- Closes the lower back of a small instrument housing, over its wiring. The back leans 25° from upright.
- Datum, mm: in the plane of the back, seen from behind; y runs up the slope from the cover's lower edge.
- Housing wall: reaches from x −33.7 to 41.3 below y 23, and ±41.3 above. The cover must reach at least y 56.
- M2 threads, square to the back, at (39.3, 2.9), (−31.7, 2.9) and (±39.3, 54.8).
- Two upright bench bolts are fitted with the cover on. Their 10 mm washers pass through it with 0.5 mm to spare all round; the axes meet its underside at (25, 18.7) and (−17.5, 18.7).
- Carries only its own weight, at 50 g. Vacuum, 4 K.
- 2 a year.

Nothing presses on this cover, so a flat sheet will do. One laser cut gives the stepped outline, the screw holes and the bolt ways, with no bends. It is aluminium 6061-T6, 1 mm thick, and weighs 11 g. Under an acceleration of 50 g it pulls on its four screws with only 5.3 N in all.

The outline follows the wall: 75 mm wide below the step and 82.6 mm above, 57.6 mm up the slope, with 1 mm corners. The M2 screws get 2.2 mm holes.

The bolt ways decide the rest. An upright 11 mm way for a 10 mm washer crosses a sheet that leans 25° from upright over a length of 11/sin 25° = 26 mm. The sheet's thickness adds to that, so each slot is 11 mm wide and 28.4 mm long. Its centre lies at y 19.8, about 1 mm above the point where the axis meets the underside, because the way shifts upward through the sheet.

The model, in build123d:

```python
"""Rear cover. Lies in the housing's back plane: x as seen from behind, y up the slope."""

from math import cos, radians, sin, tan
from build123d import *

THREAD = {2: (0.4, 1.6, 2.2), 2.18: (0.454, 1.8, 2.4), 2.5: (0.45, 2.05, 2.7), 3: (0.5, 2.5, 3.2), 4: (0.7, 3.3, 4.5)}
HALF_W, FOOT_RIGHT = 41.3, 33.7
TOP = 131.5
TOP_DEPTH = 27.2
SLOPE = 25
STEP_Z = 32.8  # height above the bench at which the wall steps out, on the left as seen from behind
REAR_WALL = 4
BENCH_REAR, BENCH_CLEAR = [(-25, 75), (17.5, 75)], 11  # an M5 bolt and its washer pass cover and floor
COVER_T, COVER_Z, COVER_SCREW_Z = 1, (12, 64.2), (14.6, 61.7)


def slope_y(z, inset=0.0):
    """The sloping back at height z, or a line that runs inset inside it."""
    return TOP_DEPTH + (TOP - z) * tan(radians(SLOPE)) - inset / cos(radians(SLOPE))


COVER_SCREWS = [(s * (HALF_W - REAR_WALL / 2) if s < 0 or z > STEP_Z else FOOT_RIGHT - REAR_WALL / 2, z) for z in COVER_SCREW_Z for s in (-1, 1)]


def up_slope(z):
    """Distance up the sloping back from the cover's lower edge."""
    return (z - COVER_Z[0]) / cos(radians(SLOPE))


with BuildPart() as cover:
    with BuildSketch() as outline:
        step, top = up_slope(STEP_Z), up_slope(COVER_Z[1])
        Polygon((-FOOT_RIGHT, 0), (HALF_W, 0), (HALF_W, top), (-HALF_W, top), (-HALF_W, step), (-FOOT_RIGHT, step), align=None)
        fillet(outline.vertices(), 1)
        with Locations(*[(-x, up_slope(z)) for x, z in COVER_SCREWS]):
            Circle(THREAD[2][2] / 2, mode=Mode.SUBTRACT)
        # upright ways for the rear bench bolts and their key
        for x, y in BENCH_REAR:
            with Locations((-x, (slope_y(COVER_Z[0]) - y + COVER_T / 2 * cos(radians(SLOPE))) / sin(radians(SLOPE)))):
                SlotOverall((BENCH_CLEAR + COVER_T) / sin(radians(SLOPE)), BENCH_CLEAR, rotation=90, mode=Mode.SUBTRACT)
    extrude(amount=COVER_T)

result = cover.part
```
